Above a regulator's diaphragm we need a housing for the adjusting spring, which also serves as the panel neck and knob mount. Heights count from the housing face it sits on.
- A cover clamps it between 0 and 3 mm, in a 37 mm seat with four inward lobes of 4.2 mm radius at ±15 mm. The cover's bore is 30.4 mm and its top is at 5.5 mm.
- It pinches the diaphragm's bead. The diaphragm rolls in a 25 mm bore, and its 18 mm plate must stop at 6 mm.
- Brackets clamp on M30 x 1.5, which must reach 14 mm.
- A 15 mm hexagonal nut, its corners turned to 16.8 mm, slides without turning between 36 and 23.5 mm. Its screw, with a 9 mm journal, pushes up with 340 N through a 15 mm washer at 38 mm.
- The knob has a 22.4 mm bore with a 21.4 mm bead, 21.4 mm up when locked. It needs two positions 3 mm apart, locked in 15° steps when down, and mustn't come off. When locked, it sits at 42.5 mm, and its 24 teeth, which start 8 mm from the axis, reach down to 40.3 mm.
- Relief air must escape.
- A stuck valve puts 15 bar under the 29 mm bead and lifts the piece with up to 990 N.
- 50,000 a year.

One moulding in PA6-GF30 does all these jobs, with slides forming the outside thread and the windows.

The rim is 36.6 mm across and 3 mm thick, notched to fit the cover's lobes. At 990 N its shear is 990 / (π × 30 × 3) = 3.5 MPa. The M30 thread runs up to 16 mm, enough for a 5 mm plate under a 5.5 mm nut. Six ribs inside stop the diaphragm plate.

Above the neck, a 21 mm tower has a hexagonal keyway, 15.2 mm across flats at the roof, that keeps the nut from turning. The washer presses on the roof with 340 / 110 mm² = 3.1 MPa.

Twenty-four pointed teeth on the roof give the 15° steps and guide the knob into mesh. Slits free two fingers, 4.5 mm wide and 16 mm long. Bumps on them overlap the knob's bead by 0.4 mm, so it clicks under or over them. Two fixed barbs end the lift. The slits also let the relief air out.

The model, in CadQuery:

```python
"""Bell."""

from math import radians, sqrt, tan
import cadquery as cq

DRAFT = 0.6
WALL = 2
PLAY = 0.2  # between mouldings
EDGE = 0.3
MODULE = 42
BODY_TOP = 16.5
SCREW_PITCH = 30
RING_TOP = 20.5
CHAMBER_R = 12.5
FLANGE_H = 9.5
FLANGE_TOP = BODY_TOP + FLANGE_H
RIM_R, RIM_H, KEY_R, RIM_GATE_X = 18.3, 3, 4.2, 17.7
PANEL_THREAD, PANEL_PITCH = 30, 1.5  # panel mounting, ISO 261 M30 x 1.5
BELL_THREAD_TOP, BELL_SHOULDER, BELL_SHOULDER_R = 16, 18.5, 13.3
TOWER_R, BELL_ROOF, BELL_H, BELL_STOP = 10.5, 38, 42.5, 6
TEETH = 24
TOOTH_ROOT_R = 7.7
TOOTH_TIP_R = 9.2
TOOTH_W = 0.9
TOOTH_H = 3
TOOTH_POINT = 0.75
FINGER_W, FINGER_ROOT, FINGER_BACK, SLIT = 4.5, 36, 9.1, 1.2
PANEL_NUT_H = 5.5
KNOB_Z = 40.5
KNOB_BORE_R = 11.2
BEAD_Z = 1.4
LIFT = 3
JOURNAL_D = 9
NUT_AF = 15
CORNERS = [(x * SCREW_PITCH / 2, y * SCREW_PITCH / 2) for x in (-1, 1) for y in (-1, 1)]


def lean(height, angle=DRAFT):
    """What the draft takes off a wall of this height."""
    return abs(height) * tan(radians(angle))


def revolved(profile):
    """Revolves (radius, height) points about the Z axis."""
    return cq.Workplane("XZ").polyline(profile).close().revolve(360, (0, 0, 0), (0, 1, 0))


def keyed_rim():
    """The rim that the flange clamps; its notches key it against turning."""
    notches = cq.Workplane("XY").pushPoints(CORNERS).circle(KEY_R + PLAY).extrude(RIM_H)
    # keeps the gate's vestige clear of the bore round the piece
    gate = cq.Workplane("YZ", origin=(RIM_GATE_X, 0, 0)).rect(2 * RIM_R, 4 * RIM_H).extrude(RIM_R)
    return cq.Workplane("XY").circle(RIM_R).extrude(RIM_H).cut(notches).cut(gate)


def lock_tooth(start, tip, near, far):
    """A radial tooth; the pointed ends turn knob and bell into mesh."""
    r, shoulder = TOOTH_W / 2, tip - TOOTH_POINT
    root = r + lean(shoulder - start)
    return (
        cq.Workplane("YZ", origin=(near, 0, 0))
        .polyline([(root, start), (r, shoulder), (0, tip), (-r, shoulder), (-root, start)])
        .close()
        .extrude(far - near)
    )


def bell_hollow():
    chamber = revolved(
        [(0, 0), (CHAMBER_R, 0), (CHAMBER_R - lean(BELL_THREAD_TOP), BELL_THREAD_TOP), (0, BELL_THREAD_TOP)]
    )
    chamber = chamber.edges(">Z").fillet(1)
    ribs = (  # ribs that stop the diaphragm plate
        cq.Workplane("XY", origin=(0, 0, BELL_THREAD_TOP))
        .polarArray(CHAMBER_R + 0.5 - 5 / 2, 30, 360, 6)
        .rect(5, 1.6)
        .extrude(BELL_STOP - BELL_THREAD_TOP, taper=DRAFT)
    )

    # keyway of the nut: a hexagon whose corners on X give way to round ends
    flat = (NUT_AF + PLAY) / 2 + lean(BELL_ROOF - BELL_THREAD_TOP)
    corner = 2 * flat / sqrt(3)
    end_r = (FINGER_W + WALL) / 2
    gap = corner - (FINGER_BACK - end_r)
    along = gap / 2 + sqrt(end_r**2 - 0.75 * gap**2)  # from the corner to where the round end meets the flat
    x, y = corner - along / 2, along * sqrt(3) / 2
    keyway = (
        cq.Workplane("XY", origin=(0, 0, BELL_THREAD_TOP))
        .moveTo(x, -y)
        .threePointArc((FINGER_BACK, 0), (x, y))  # the fingers flex clear of the nut
        .lineTo(corner / 2, flat)
        .lineTo(-corner / 2, flat)
        .lineTo(-x, y)
        .threePointArc((-FINGER_BACK, 0), (-x, -y))
        .lineTo(-corner / 2, -flat)
        .lineTo(corner / 2, -flat)
        .close()
        .extrude(BELL_ROOF - BELL_THREAD_TOP, taper=DRAFT)
    )
    return chamber.cut(ribs).union(keyway)


r, bead, tip = PANEL_THREAD / 2, KNOB_Z + BEAD_Z - RING_TOP, KNOB_BORE_R - 0.1
finger_end = KNOB_Z - RING_TOP
root, lifted = TOWER_R - 0.5, bead + LIFT

# on the fingers; the knob's bead rests under them or over them
detents = revolved(
    [(root, bead - 0.5), (tip, bead + 0.6), (tip, lifted - 0.6), (root, lifted + 0.5)]
).intersect(cq.Workplane("XY").box(MODULE, FINGER_W, 2 * BELL_H))

# the knob snaps on over them, and they end its lift
barbs = revolved(
    [(root, lifted + 0.6), (tip, lifted + 0.6), (tip, lifted + 1), (root, lifted + 4)]
).intersect(cq.Workplane("XY").box(FINGER_W, MODULE, 2 * BELL_H))

# the panel thread shows above the nut; under it, it is drawn plain
turn = (
    cq.Workplane("XZ")
    .polyline([(r - 0.8, -0.15), (r + 0.1, -0.67), (r + 0.1, 0.67), (r - 0.8, 0.15)])
    .close()
    .sweep(cq.Wire.makeHelix(PANEL_PITCH, PANEL_PITCH, r), isFrenet=True)
)

# slits free two spring fingers and vent the bell
inner, outer = FINGER_W / 2, FINGER_W / 2 + SLIT
slits = (
    cq.Workplane("YZ")
    .polyline([
        (-outer, FINGER_ROOT), (-outer, finger_end - SLIT), (outer, finger_end - SLIT), (outer, FINGER_ROOT),
        (inner, FINGER_ROOT), (inner, finger_end), (-inner, finger_end), (-inner, FINGER_ROOT),
    ])
    .close()
    .extrude(r, both=True)
)

bell = keyed_rim().union(revolved([
    (0, 0), (r, 0), (r, BELL_THREAD_TOP), (BELL_SHOULDER_R, BELL_SHOULDER), (TOWER_R, BELL_SHOULDER), (TOWER_R, BELL_ROOF),
    (TOWER_R - 1.2, BELL_ROOF + WALL), (TOOTH_ROOT_R, BELL_ROOF + WALL), (TOOTH_ROOT_R, BELL_H), (0, BELL_H),
]))
tooth = lock_tooth(BELL_ROOF + WALL, BELL_ROOF + WALL + TOOTH_H, TOOTH_ROOT_R - EDGE, TOOTH_TIP_R)
for k in range(TEETH):
    bell = bell.union(tooth.rotate((0, 0, 0), (0, 0, 1), (k + 0.5) * 360 / TEETH))
bell = bell.cut(bell_hollow())
bell = bell.cut(cq.Workplane("XY").circle((JOURNAL_D + PLAY) / 2).extrude(BELL_H))
bell = bell.cut(slits).union(detents).union(barbs)
for k in range(4):
    bell = bell.cut(turn.translate((0, 0, FLANGE_TOP + PANEL_NUT_H - RING_TOP + (k - 0.5) * PANEL_PITCH)))

result = bell
```
